- Carries the left end of a lantern's lifting lever, stops it, and latches it with the globe raised.
- Datum: the pivot line; sideways distances from the lantern's centre.
- Lever: 2.5 mm wire. Its crank arm is 39 mm out and its hand lever 47.6 mm out. At rest the hand lever leans 48° back from upright. It must latch after 46.5° and stop at 49°, and come free when pushed outward.
- Air tube, to which this part is fixed: centre 13 mm behind the pivot line and 62.7 mm out at that height, 14.8 mm wide, thin-walled. Below, it bends in toward the lantern, and the top of that run is 28 mm below the pivot line.
- Don't block more than 20 mm² of the tube.
- Loads: 8 N upward at the latch; 20 N by thumb, 59 mm from the pivot line.
- Rain. Yearly quantity 200,000.

At the stop, a 20 N thumb push becomes 20 × 59 / 8.7 = about 135 N, because the stop lies so near the pivot. I use 1.21 mm S355 strip and let the lever land on the edge of a folded web, where the sheet stands upright under the load.

One blank gives everything: a plate with a 2.7 mm pivot hole, the web 8 mm behind it, and a folded pawl 37 mm behind. The pawl's ramp pushes the lever outward. Behind it the lever springs back under a ledge, and a 0.9 mm hook keeps it there.

The web runs on as a tongue into the tube. From it an arm, tapering from 7 mm to 3.6 mm, crosses to the far wall, and its 2.4 mm end is riveted there, so the plate holds itself for soldering. Edge-on, the arm blocks only about 17 mm². A foot reaches down to the tube's lower run and is soldered there against twisting.

It is blanked, folded and tinned, and the arm is riveted on assembly.

The model, in FreeCAD:

```python
"""Catch plate. The lever turns in it, stops on its web and springs under its pawl.

The origin is on the pivot line, 42.2 mm left of the lantern's centre; x runs right, y back and z up.
The arm is drawn as riveted, with its head on.
"""

import FreeCAD as App
import Part
from FreeCAD import Vector
from math import cos, radians, sin, tan

T, T_BRACKET = 0.38, 1.21  # sheet gauges
TUBE_TOP, TUBE_FOOT, TUBE_R, TUBE_H, RIB_H, TOE_R = 206.3, 44.5, 7.4, 7.2, 0.9, 8
TUBE = [(20, TUBE_TOP, 0), (51.2, TUBE_TOP, 17), (65.9, TUBE_FOOT, 23), (20, TUBE_FOOT, 0)]
RIVET_Z = 71.5
RIVET_W = 2.4
PIP_AT = (6.55, 4.3)
PIP_LEAN = 63
PIP_R = 3.2
PIP_H = 0.8
PIVOT_Y = -13
PIVOT_Z = 80
PIVOT_HOLE = 2.7
CATCH_X = -42.2
WEB_Y = 8.1
PAWL_Y = 37
TONGUE_Z = -6.3
TONGUE_H = 7
TONGUE = (TONGUE_Z - TONGUE_H / 2, TONGUE_Z + TONGUE_H / 2)  # goes into the tube
WEB_TOP, WEB_ROOT, WEB_FOOT, PAWL_TOP, PAWL_FOOT, PAWL_HOOK = -2.4, -4, -20, 7.5, -1.65, 0.9
CATCH_FOOT = [(10, -24, 1), (10, -28, 0.3), (6.7, -28.9, 5.4), (5.8, -32.2, 0.5), (3, -31, 1.5)]  # soldered on the tube's heel, against twisting
CATCH = [(-9, -23, 1.5), (-9, -10, 8), (-6.5, 10.5, 6), (WEB_Y, 10.5, 20), (PAWL_Y - 4, PAWL_TOP, 3), (PAWL_Y - T_BRACKET, PAWL_TOP, 0),
         (PAWL_Y - T_BRACKET, PAWL_FOOT, 0), (PAWL_Y - 4, PAWL_FOOT, 3), (WEB_Y - 3.5, -0.3, 1.6), (WEB_Y - 3.5, WEB_ROOT, 1.6), (WEB_Y - T_BRACKET, WEB_ROOT, 0),
         (WEB_Y - T_BRACKET, WEB_FOOT, 0), (WEB_Y - 2.5, WEB_FOOT, 0.9), (WEB_Y - 2.5, WEB_FOOT - 2, 0.9), *CATCH_FOOT]
ARM, ARM_SHOULDER, ARM_END = (RIVET_Z - PIVOT_Z - RIVET_W / 2, RIVET_Z - PIVOT_Z + RIVET_W / 2), 26.9, 28.1  # the tongue runs on through the tube, and is riveted on its far side
PAWL = [(PAWL_TOP, 2 * T_BRACKET, 0), (PAWL_TOP, 2.8, 0.4), (PAWL_FOOT - PAWL_HOOK, 8.4, 0.4), (PAWL_FOOT - PAWL_HOOK, 7.1, 0.3), (PAWL_FOOT, 6.5, 0.4),
        (PAWL_FOOT, 2 * T_BRACKET, 0)]  # rows of (z, out, bend): a ramp, a hook and a ledge, which holds the lever 2.5 degrees short of its stop
WEB = [(WEB_ROOT, 2 * T_BRACKET, 0), (WEB_ROOT, 2.8, 0.3), (WEB_TOP, 3.2, 0.3), (WEB_TOP, 13.7, 0.15), (TONGUE[1], 13.7, 0.15), (TONGUE[1], 18, 2), (ARM[1] + 1.2, ARM_SHOULDER - 0.1, 0.4),
       (ARM[1], ARM_SHOULDER, 0.3), (ARM[1], ARM_END, 0.4), (ARM[0], ARM_END, 0.4), (TONGUE[0], 18, 0), (TONGUE[0], 14.4, 0.4), (-14, 14.2, 10), (WEB_FOOT, 10.5, 0.6), (WEB_FOOT, 2 * T_BRACKET, 0)]


def line(rows, closed=True):
    """Straights and arcs through the rows of (corner, bend)."""
    edges = []
    first = last = None
    for i, (corner, bend) in enumerate(rows):
        start = end = corner
        if bend:
            back = (rows[i - 1][0] - corner).normalize()
            ahead = (rows[(i + 1) % len(rows)][0] - corner).normalize()
            half = back.getAngle(ahead) / 2
            start = corner + back * (bend / tan(half))
            middle = corner + (back + ahead).normalize() * (bend / sin(half) - bend)
            end = corner + ahead * (bend / tan(half))
        if i:
            edges.append(Part.LineSegment(last, start).toShape())
        else:
            first = start
        if bend:
            edges.append(Part.Arc(start, middle, end).toShape())
        last = end
    if closed:
        edges.append(Part.LineSegment(last, first).toShape())
    return Part.Wire(edges)


def mirrored(rows):
    """The rows and their mirror image, back to the start."""
    return rows + [(-row[0], *row[1:]) for row in rows[::-1] if row[0]]


def tube_x(z):
    """Where the middle of a tube's straight leg lies at that height."""
    return TUBE[1][0] + (TUBE[2][0] - TUBE[1][0]) * (TUBE_TOP - z) / (TUBE_TOP - TUBE_FOOT)


def pip(z):
    """The plane that touches a tube half's outer flank at that height."""
    slope, lean = tube_x(z) - tube_x(z + 1), radians(PIP_LEAN)
    return Part.Plane(Vector(tube_x(z) + PIP_AT[0], z, PIP_AT[1]), Vector(sin(lean), slope * sin(lean), cos(lean)))


def trough_rows(toe=TOE_R + 0.7):
    """The outer face of a tube half, with its rib, as (across, up, bend)."""
    return mirrored([(-toe, T, 0), (-TUBE_R, T, 0.6), (0.3 - TUBE_R, TUBE_H, 5.3), (-1.4, TUBE_H, 0.8), (0, TUBE_H + RIB_H, 1.2)])


def trough():
    """All that lies under a tube half's outer face."""
    rows = trough_rows()
    rows = rows + [(rows[-1][0], -1, 0), (rows[0][0], -1, 0)]
    section = line([(Vector(TUBE[0][0], TUBE_TOP + across, up), bend) for across, up, bend in rows])
    path = line([(Vector(x, y, 0), bend) for x, y, bend in TUBE], closed=False)
    return path.makePipeShell([section], True, False)


def bracket(face, flanges):
    """A plate across the pivot line, with flanges at (y, rows of (z, out, bend)) that are bent toward -x."""
    plate = Part.Face(line([(Vector(0, y, z), bend) for y, z, bend in face])).extrude(Vector(-T_BRACKET, 0, 0))
    part = plate.cut(Part.makeCylinder(PIVOT_HOLE / 2, T_BRACKET, Vector(-T_BRACKET, 0, 0), Vector(1, 0, 0)))
    for y, rows in flanges:
        flange = Part.Face(line([(Vector(-out, y, z), bend) for z, out, bend in rows])).extrude(Vector(0, T_BRACKET, 0))
        top, foot = rows[0][0], rows[-1][0]
        root = y - T_BRACKET
        edge = Part.makePolygon([
            Vector(0, root, foot),
            Vector(-T_BRACKET, root, foot),
            Vector(-T_BRACKET, root, top),
            Vector(0, root, top),
            Vector(0, root, foot),
        ])
        bend = Part.Face(edge).revolve(Vector(-2 * T_BRACKET, root, 0), Vector(0, 0, 1), 90)
        part = part.fuse(bend).fuse(flange)
    return part.removeSplitter()


flank = pip(RIVET_Z)
head = Part.makeSphere(PIP_R, flank.Position + flank.Axis * (PIP_H - PIP_R), Vector(0, -1, 0)).cut(trough())
head = head.mirror(Vector(0, 0, 0), Vector(1, 0, 0))
head = head.rotated(Vector(0, 0, 0), Vector(1, 0, 0), 90).translated(Vector(-CATCH_X, -PIVOT_Y, -PIVOT_Z))

result = bracket(CATCH, [(WEB_Y, WEB), (PAWL_Y, PAWL)]).fuse(head).removeSplitter()
Part.show(result)
```
